A parallel gripper on a lathe-loading robot holds round blanks of 10 to 20 mm diameter between two equal fingers, 6,000 a year in all. Each finger stands on a jaw 24 mm long and 14 mm wide. From the jaw's middle, with x away from the blank, two M4 threads, 6 mm deep, lie at x = −5 and 6. The blank's centre is at x = −32 with the jaws open and −22 with them closed. Two nitrile pads, 4 × 16 mm and 1.5 mm thick, are to be glued to each finger where it touches the blank. The jaw pushes with 208 N. Everything is wet with coolant, and chips fall on it.

The blank must centre itself, so the gripping face is a shallow vee, about 2 mm deep over 12 mm, with flanks at about 135°. Blanks of 10 to 20 mm touch the pads 1.9 to 3.8 mm from the middle, always on the rubber. The vee's root has a 5 mm radius, which a cutter can follow and which leaves flat flanks long enough for the 4 mm pads.

The finger is an L: a 5 mm foot under the screws and an upright 18 mm high, room for the 16 mm pads. If the whole 208 N acts at the pads' top, 12 mm above the foot, the upright's 16 × 6.9 mm section sees 208 × 12 / 127 = 20 MPa. The screw heads clear it by 1.5 mm.

It is milled from 7075-T6 bar in two set-ups, since other blanks will need other vees. Tumbling takes off the burrs; how long the bare metal resists chips and coolant has to be tested.

The model, in build123d:

```python
"""Finger."""

from build123d import *

CLEAR = {3: 3.4, 4: 4.5, 5: 5.5, 6: 6.6, 10: 11}
FINGER_SCREWS = [(-5, 0), (6, 0)]
FINGER, FINGER_FOOT, FINGER_HIGH = [(-19, -8), (12, -8), (12, 8), (-19, 8), (-19, 6), (-16.5, 0), (-19, -6)], 5, 18  # a vee for round blanks
FINGER_BACK = -10

with BuildPart() as finger:
    with BuildSketch() as outline:
        Polygon(*FINGER, align=None)
        fillet(outline.vertices().sort_by_distance(FINGER[5])[0], 5)
    extrude(amount=FINGER_HIGH)
    with Locations((FINGER_BACK, 0, FINGER_FOOT)):
        Box(30, 30, 20, align=(Align.MIN, Align.CENTER, Align.MIN), mode=Mode.SUBTRACT)
    with Locations(*FINGER_SCREWS):
        Hole(CLEAR[4] / 2)

result = finger.part
```
